- Push cap for the emergency stop on top of a knee-high outdoor vehicle. People must be able to hit it with a glove or a flat hand, without aiming.
- Datum: the centre of the switch, on the deck's surface.
- Switch: a collar 30 mm across stands 3.5 mm high. The plunger, 14 mm across, ends 7 mm up in an M4 stud 8 mm long.
- Travel is 3 mm down to latch, where the plunger meets a stop inside the switch, and it is pulled up to reset. The switch guides the plunger over 13.5 mm.
- Room: the deck ends 47 mm ahead, and hand wells begin 51 mm to each side.
- Sun, rain, knocks; the colour must not wear off.
- 50 a year.

A flat hand is about 80 mm wide, and wider in a glove, so it still covers the cap's middle when it lands 40 mm to one side. The cap itself can therefore be small. At 40 mm across, a usual size for emergency stops, it stops 27 mm short of the deck's front edge and 31 mm short of the hand wells.

A cap that fills the room, 84 mm across, would be a bigger target, but a push on its rim may jam. It acts 42 mm off a plunger that is guided over 13.5 mm, which sticks if friction exceeds 13.5 / (2 x 42) = 0.16, and dry metal on plastic often does. On the rim of the 40 mm cap the limit is 13.5 / (2 x 20) = 0.34, which clears a friction of 0.3, though not by much. Before the batch is made, press a sample all round its rim: if it sticks anywhere, the switch must give way to one with a longer guide, and that one must pass the same test.

Acetal is coloured right through, so scratches don't hide it, and it needs no paint. It must be a UV-stabilised grade, for plain acetal chalks and turns brittle in the sun. ISO 13850 wants an emergency stop red on a yellow ground, which rules out orange: the cap is made from red bar, and the deck's designer is asked to paint a yellow disc 80 mm across round the switch, so that 20 mm of it shows on every side. At this number it is simply turned from bar.

The cap is 15 mm thick and rides 3.5 mm above the deck. After 3 mm of travel 0.5 mm remains, so the switch latches before the rim touches. A harder blow goes through the plunger into the switch's own stop, and from its collar into the deck; the rim lands and relieves the switch only once the cap or the deck bends by that 0.5 mm. A recess underneath, 34 mm wide and 3.5 mm deep, passes over the switch's collar with the same 0.5 mm left. Its floor sits on the plunger, and an M4 thread 8.5 mm deep takes the whole stud. A low pip marks the centre of the top.

The part in CadQuery (millimetres):

```python
"""Stop button, turned from red acetal. z = 0 is its underside, 3.5 mm above the deck until it is pressed."""

import cadquery as cq

PUCK_R = 20  # small enough that a push on the rim doesn't jam the plunger at a friction of 0.3
PUCK_H = 15
PITCH = {4: 0.7}
CORE = {4: 3.3}

PUCK_RECESS, PLUNGER_STUD = 3.5, 8
PUCK_SECTION = [(0, PUCK_RECESS), (17, PUCK_RECESS), (17, 0), (PUCK_R - 0.5, 0), (PUCK_R, 0.5), (PUCK_R, PUCK_H - 1), (PUCK_R - 1, PUCK_H), (6.5, PUCK_H), (6, PUCK_H + 0.8), (0, PUCK_H + 0.8)]

# Blind M4 hole for the plunger's stud: thread, core and drill point
d = 4
r, core = d / 2, CORE[d] / 2
depth = PLUNGER_STUD + 0.5
deep = depth + 2 * PITCH[d]
hole = (
    cq.Workplane("XZ", origin=(0, 0, PUCK_RECESS))
    .polyline([(0, 0), (r, 0), (r, depth), (core, depth), (core, deep), (0, deep + 0.6 * core)])
    .close()
    .revolve(360, (0, 0, 0), (0, 1, 0))
)

result = (
    cq.Workplane("XZ")
    .polyline(PUCK_SECTION)
    .close()
    .revolve(360, (0, 0, 0), (0, 1, 0))
    .cut(hole)
)
```
